A walking toy robot wears a red winged band across its white chest. The band is decoration, but children will pick at it.

Datum: x from the body's middle, y to the rear, z from the floor.
- The chest is a smooth bulge. At z 139 it reaches 38.5 mm sideways and 32 mm forward; at z 160, 35 and 26.5 mm. Its wall is 1.8 mm thick.
- The wall has holes 2.6 mm across, along y, at (x, z) = (-22, 149), (0, 157) and (22, 149).
- Above lies a raised collar, whose lower edge runs from (4.4, 165.9) through (10.7, 160.4) to (19, 163.8), both sides alike.
- Below lies a raised hexagon, with corners at (±9, 148.6) and (±17.2, 134).
- Beside the chest, up to z 166, the arms turn outside x = ±36.
- No edge may be sharp or lift under a fingernail; a 67 N pull must not remove it.
- 200,000 a year.

The band must follow a curved chest closely and show no edge to a fingernail. I mould it in red ABS, which needs no paint and cements well to the chest.

Its back follows the chest with a gap of 0.08 mm for the cement, and its front stands 1.5 mm above the chest. Three pegs, 2.4 mm across, fit the holes and set the band's place while the cement dries. They reach about 1 mm past the wall.

The upper edge runs about 1 mm below the collar, and the lower edge straddles the hexagon. The wings end at about x = 33, short of the arms. There the chest curves away at a flat angle to the draw, and the band would run out to a feather edge, which fills badly and is sharp. I cut the tips off to a narrow land. If the land faced straight to the rear, its outer edge would stand up to 0.8 mm off the chest and let a fingernail under; so I turn it 35°, outer edge forward, and it stands square to the chest. The band's front edge would be sharp if left square, so I round it all round to a radius of 0.5 mm. A bevelled crest, 0.7 mm high, marks the upper middle. The 67 N pull is to be tested on cemented pieces.

The part in FreeCAD (millimetres):

```python
"""Chest band."""

import math

import FreeCAD as App
import Part
from FreeCAD import Vector

WALL = 1.8
DRAFT = 1.5
LIP_HIGH = 0.9
CEMENT = 0.08  # gap under cemented trim
BEVEL = 25  # of raised panels
PEG = 2.4
CHEST = ((109, -21, 21, 16, 15), (112, -28, 28, 23, 21.5), (117, -32.5, 32.5, 28, 25.5), (125, -36, 36, 31, 28), (139, -38.5, 38.5, 32, 29),
         (150, -37.5, 37.5, 30.5, 29), (160, -35, 35, 26.5, 27), (168, -31.5, 31.5, 20.5, 23), (173, -25, 25, 14.5, 17), (175, -15, 15, 9, 10), (175.5, -7, 7, 4.5, 4.5))
CHEST_POWER = 2.4
BAND = ((4, 165, 2), (10.5, 159.3, 1), (28, 166.5, 1.5), (34.6, 151, 19), (29.5, 138, 8), (19, 134.6, 1), (10, 150, 1))  # x, z, corner radius
BAND_CREST = ((3, 162.6, 1), (8.6, 157.4, 0.6))
BAND_THICK, BAND_CREST_Y = 1.5, -28
BAND_LAND = ((5, 170), (5.9, 156, 40), (4, 145), (20, 145), (20, 170))  # y, z, corner radius, before its turn: it blunts the wings' tips, where they leave the chest at a flat angle
BAND_LAND_TURN, BAND_EDGE = 35, 0.5  # the turn sets each land square to the chest; the radius of the front edge
BAND_PEGS = ((-22, 149), (0, 157), (22, 149))


def tan(angle):
    return math.tan(math.radians(angle))


def rounded(corners, place, grow=0.0):
    """The wire through corners (u, v) or (u, v, radius), grown all round; place(u, v) gives its points in space."""
    points = [Vector(c[0], c[1], 0) for c in corners]
    hand = math.copysign(1, sum(a.cross(b).z for a, b in zip(points, points[1:] + points[:1])))
    marks = []
    for k, p in enumerate(points):
        a, b = (p - points[k - 1]).normalize(), (points[(k + 1) % len(points)] - p).normalize()
        turn = math.atan2(a.cross(b).z, a.dot(b))
        out = Vector((a + b).y, -(a + b).x, 0).normalize() * hand
        p = p + out * (grow / math.cos(turn / 2))
        convex = math.copysign(1, turn) * hand
        r = max(corners[k][2] + convex * grow, 0.2) if len(corners[k]) > 2 else 0
        back = r * abs(math.tan(turn / 2))
        mark = (p - a * back, p - out * (convex * r * (1 / math.cos(turn / 2) - 1)), p + b * back) if r else (p,)
        marks.append([place(m.x, m.y) for m in mark])
    edges = []
    for mark, after in zip(marks, marks[1:] + marks[:1]):
        if len(mark) > 1:
            edges.append(Part.Arc(*mark).toShape())
        edges.append(Part.makeLine(mark[-1], after[0]))
    return Part.Wire(edges)


def mirrored(half):
    """Corners of an outline that is symmetric about u = 0."""
    return (*half, *((-c[0], *c[1:]) for c in half[::-1] if c[0]))


def prism(corners, start, end, draft, grow):
    """An outline in x and z, run along y; it grows from its start by the draft."""
    first = rounded(corners, lambda u, v: Vector(u, start, v), grow)
    last = rounded(corners, lambda u, v: Vector(u, end, v), grow + abs(end - start) * tan(draft))
    return Part.makeLoft([first, last], True, True)


def spline(points, ways):
    """The smooth cubic through points at parameters 0, 1, 2 and so on, with these derivatives at its ends."""
    last = len(points) - 1
    slopes = [ways[0], *(Vector() for _ in range(last - 1)), ways[1]]
    for _ in range(40):
        for i in range(1, last):
            slopes[i] = ((points[i + 1] - points[i - 1]) * 3 - slopes[i - 1] - slopes[i + 1]) * 0.25
    after = [p + d * (1 / 3) for p, d in zip(points, slopes)]
    before = [p - d * (1 / 3) for p, d in zip(points, slopes)]
    poles = [points[0], after[0], *(after[i] * 2 - before[i + 1] for i in range(1, last)), before[-1], points[-1]]
    curve = Part.BSplineCurve()
    curve.buildFromPolesMultsKnots(poles, [4] + [1] * (last - 1) + [4], [float(k) for k in range(last + 1)], False, 3)
    return curve.toShape()


def section(z, sizes, power, lean, past):
    """The front half's outline at height z. sizes: its reach to -x, +x, the front and the rear. power: 2 an ellipse, 3 full, 5 nearly square."""
    middle, half = (sizes[1] - sizes[0]) / 2, (sizes[0] + sizes[1]) / 2
    deep = sizes[2] + past
    slant = min(lean * deep, 0.6 * half)
    fine = []
    for k in range(401):
        t = k * math.pi / 400
        rise = abs(math.sin(t)) ** (2 / power) if 0 < k < 400 else 0
        across = math.copysign(abs(math.cos(t)) ** (2 / power), math.cos(t))
        fine.append(Vector(middle + (half - slant * rise) * across, past - deep * rise, z))
    run = [0]
    for a, b in zip(fine, fine[1:]):
        run.append(run[-1] + (b - a).Length)
    points = [fine[0]]
    for k in range(1, 12):
        s = run[-1] * k / 12
        i = max(j for j in range(400) if run[j] <= s)
        points.append(fine[i] + (fine[i + 1] - fine[i]) * ((s - run[i]) / (run[i + 1] - run[i])))
    points.append(fine[-1])
    ways = [Vector(-slant, y, 0).normalize() * (run[-1] / 12) for y in (-deep, deep)]
    return Part.Wire([spline(points, ways), Part.makeLine(points[0], points[-1])])


def even(rows):
    """Rows at even steps, on curves that pass through the given ones and never overshoot them."""
    steps = [math.hypot(b[0] - a[0], max(abs(v - u) for u, v in zip(a[1:], b[1:]))) for a, b in zip(rows, rows[1:])]
    rates = [[(v - u) / h for u, v in zip(a, b)] for a, b, h in zip(rows, rows[1:], steps)]
    slopes = [rates[0], *([2 * p * q / (p + q) if p * q > 0 else 0 for p, q in zip(a, b)] for a, b in zip(rates, rates[1:])), rates[-1]]
    out, count = [], 2 * len(rows) - 2
    for i in range(count):
        s, k = i * sum(steps) / (count - 1), 0
        while k < len(steps) - 1 and s > steps[k]:
            s, k = s - steps[k], k + 1
        t, h = s / steps[k], steps[k]
        out.append([(1 + 2 * t) * (1 - t) ** 2 * a + t * (1 - t) ** 2 * h * p + t * t * (3 - 2 * t) * b + t * t * (t - 1) * h * q
                    for a, b, p, q in zip(rows[k], rows[k + 1], slopes[k], slopes[k + 1])])
    return out


def chest_front(inset):
    """The chest's front half as a smooth solid, inset under its skin, with draft, reaching past the seam."""
    rows, wires = even([(z, -x0, x1, front, rear) for z, x0, x1, front, rear in CHEST]), []
    for k, (z, *sizes) in enumerate(rows):
        a, b = rows[max(k - 1, 0)], rows[min(k + 1, len(rows) - 1)]
        slopes = [(v - u) / (b[0] - a[0]) for u, v in zip(a[1:], b[1:])]
        shift = inset * sum(s / math.hypot(1, s) for s in slopes) / 4
        sizes = [size + s * shift - inset * math.hypot(1, s) for size, s in zip(sizes, slopes)]
        lean = tan(DRAFT) * min(math.hypot(1, max(map(abs, slopes[:2]))), 4)
        wires.append(section(z + shift, sizes, CHEST_POWER, lean, LIP_HIGH + 0.5 + inset / 10))
    return Part.makeLoft(wires, True, False, False, 8)


def trim(outline, thick):
    """A piece of trim that lies on the chest, within an outline's prism."""
    return chest_front(-thick).common(outline).cut(chest_front(-CEMENT)).Solids[0]


def eased(piece, way, radius):
    """A piece of trim, rounded along the edge of the face that looks that way."""
    faces = []
    for f in piece.Faces:
        u0, u1, v0, v1 = f.ParameterRange
        if f.normalAt((u0 + u1) / 2, (v0 + v1) / 2).dot(way) > 0.3:
            faces.append(f)
    face = max(faces, key=lambda f: f.Area)
    return piece.makeFillet(radius, face.OuterWire.Edges)


def panel(corners, high, y):
    """A raised panel with bevelled edges on the band; it has this outline at y."""
    outline = prism(corners, y - 4, y + 8, BEVEL, -4 * tan(BEVEL))
    return chest_front(-high - BAND_THICK).common(outline).cut(chest_front(WALL / 2 - BAND_THICK)).Solids[0]


def pegs(places, thick):
    """Pegs that reach from inside a piece of trim through the wall under it."""
    skin, out = chest_front(0), []
    for x, z in places:
        line = Part.makeLine(Vector(x, -60, z), Vector(x, 0, z))
        y = min(v.Y for v in line.common(skin).Vertexes)
        out.append(Part.makeCylinder(PEG / 2, thick / 2 + WALL + 1.2, Vector(x, y - thick / 2, z), Vector(0, 1, 0)))
    return out


def behind_band():
    """What the lands cut off the two tips."""
    origin, up = Vector(0, 0, 0), Vector(0, 0, 1)
    left = Part.Face(rounded(BAND_LAND, lambda u, v: Vector(0, u, v))).extrude(Vector(60, 0, 0))
    right = left.mirror(origin, Vector(1, 0, 0))
    return [left.rotated(origin, up, -BAND_LAND_TURN), right.rotated(origin, up, BAND_LAND_TURN)]


band = eased(trim(prism(mirrored(BAND), -3, -40, -DRAFT, 0.6), BAND_THICK), Vector(0, -1, 0), BAND_EDGE)
for land in behind_band():
    band = band.cut(land)
crest = panel(mirrored(BAND_CREST), 0.7, BAND_CREST_Y)

result = band.fuse([crest, *pegs(BAND_PEGS, BAND_THICK)]).removeSplitter()
Part.show(result)
```
